Sheets on a router's vacuum bed lie on replaceable strips. A strip seals against the sheet, spreads the vacuum under it and keeps it from sliding.

From the middle of one deck section:
1. The deck is flat and 68.2 mm wide between two clamp slots, which must stay open.
2. Vacuum comes from 40 round pockets on the centre line, at 19 mm pitch. Each is 16 mm across and 1 mm deep, with a 1 mm air hole in its middle.
3. Vacuum is about 95 mbar, at most 160.
4. After a program error the cutter may go 2 mm below the sheet. It must not reach the deck.
5. Users change strips by hand, without tools.
6. Chips and dust are normal; the strip must lie flat.

The yearly need is 2,000, plus spares.

Grip, sealing and a surface that can be cut point to a sheet of rubber. NBR is die-cut from the roll, which makes outline and slots in one stroke and suits 2,000 a year. The strip is simply laid on.

It is 3 mm thick, so a cut 2 mm too deep leaves 1 mm over the deck. The width is 68.2, flush with the clamp slots. At 780 long it runs 11.5 past the outermost pockets.

Each pocket feeds two slots, 22 × 8, centred 16 either side of the middle. Their inner ends lie 5 from the centre line and the pocket reaches to 8, so air passes through the overlap. Together they give 2 × 162 ≈ 325 mm² of holding area per pocket, many times that of the air hole. Rubber 7.1 wide remains along each edge and 11 between rows, to seal one row from the next against the sheet. Under the strip the seal is narrower: the deck between two pockets is only 19 − 16 = 3 wide, so chips must be wiped off there before a strip is laid on.

The model, in FreeCAD:

```python
"""Mat strip."""

import FreeCAD as App
import Part
from FreeCAD import Vector

SLOT_PITCH = 76.2
SLOT_MOUTH = 8
MAT_T = 3
MAT_LENGTH = 780
MAT_WIDTH = SLOT_PITCH - SLOT_MOUTH
MAT_ROWS, MAT_PITCH, MAT_SLOT, MAT_SLOT_X = 40, 19, (22, 8), 16
MAT_ROW_Y = [(k - (MAT_ROWS - 1) / 2) * MAT_PITCH for k in range(MAT_ROWS)]
width = MAT_WIDTH
columns = (-MAT_SLOT_X, MAT_SLOT_X)


def make_slot(length, height):
    r = height / 2
    a = length / 2 - r
    edges = [
        Part.LineSegment(Vector(-a, -r, 0), Vector(a, -r, 0)).toShape(),
        Part.Arc(Vector(a, -r, 0), Vector(a + r, 0, 0), Vector(a, r, 0)).toShape(),
        Part.LineSegment(Vector(a, r, 0), Vector(-a, r, 0)).toShape(),
        Part.Arc(Vector(-a, r, 0), Vector(-a - r, 0, 0), Vector(-a, -r, 0)).toShape(),
    ]
    return Part.Face(Part.Wire(edges)).extrude(Vector(0, 0, MAT_T))


strip = Part.makeBox(width, MAT_LENGTH, MAT_T, Vector(-MAT_WIDTH / 2, -MAT_LENGTH / 2, 0))
strip = strip.makeFillet(1, [e for e in strip.Edges if e.BoundBox.ZLength > MAT_T / 2])

slot = make_slot(*MAT_SLOT)
strip = strip.cut([slot.translated(Vector(x, y, 0)) for x in columns for y in MAT_ROW_Y])

result = strip
Part.show(result)
```
